A toy ladder truck has a wooden turntable that must turn freely on its deck and never come off. Design the peg that holds it. Heights are from the deck's top, on the turning axis.

The turntable is 9 mm thick with an 8.5 mm hole. Damp may swell it by 0.1 mm, and boards vary by 0.2 mm. The peg is held to the deck by a countersunk wood screw, 4 x 35 mm with an 8 mm head.

When a child pulls the ladder, the turntable lifts against one side of the peg with 200 N. The ladder's rails pass 10 mm to each side of the axis. At full lift a 7.9 mm cross dowel comes down to 12.5 mm behind the axis, with its centre 16.8 mm up. 150 a year, indoors.

Stainless steel 303, turned from bar, makes stem, head and spacer in one piece. In wood, the screw's cone would wedge a head this small apart.

The stem is 8 mm across and 9.5 mm long. It stands on the deck and takes the screw's clamping, so the turntable keeps 0.5 mm of free height, more than swelling and board scatter use up.

The head is 18 mm across, 1 mm clear of each rail, and 4 mm thick. With 200 N at its rim, and the whole countersink taken out of the section, bending is 200 x 9 / (10 x 4² / 6), about 70 MPa. The steel yields above 200. The top rim is rounded 2 mm and passes about 1.7 mm from the cross dowel.

The bore is 4.5 mm with a 90 degree countersink for the screw's head. The screw is tightened by hand, because a stem this small could sink into the deck.

CAD program (OpenSCAD, mm):

```openscad
// Turret peg. z = 0 is the head's underside, 9.5 mm above the deck's top.

$fn = 96;

BASE_T = 9;
STEM_D = 8;
SWIVEL_PLAY = 0.5;
HEAD_D = 18;
HEAD_T = 4;
HEAD_R = 2;
SCREW_HEAD_D = 8;
SCREW_HOLE = 4.5;
STEM_L = BASE_T + SWIVEL_PLAY;

eps = 0.01;

module head() {
    rotate_extrude()
        hull() {
            square([HEAD_D / 2, HEAD_T - HEAD_R]);
            square([HEAD_D / 2 - HEAD_R, HEAD_T]);
            translate([HEAD_D / 2 - HEAD_R, HEAD_T - HEAD_R])
                circle(r = HEAD_R);
        }
}

module stem() {
    translate([0, 0, -STEM_L])
        cylinder(d = STEM_D, h = STEM_L + eps);
}

module screw_hole() {
    translate([0, 0, -STEM_L - eps])
        cylinder(d = SCREW_HOLE, h = STEM_L + HEAD_T + 2 * eps);
    // 90 degree countersink: as deep as its radius
    translate([0, 0, HEAD_T - SCREW_HEAD_D / 2])
        cylinder(r1 = 0, r2 = SCREW_HEAD_D / 2 + eps, h = SCREW_HEAD_D / 2 + eps);
}

difference() {
    union() {
        head();
        stem();
    }
    screw_hole();
}
```
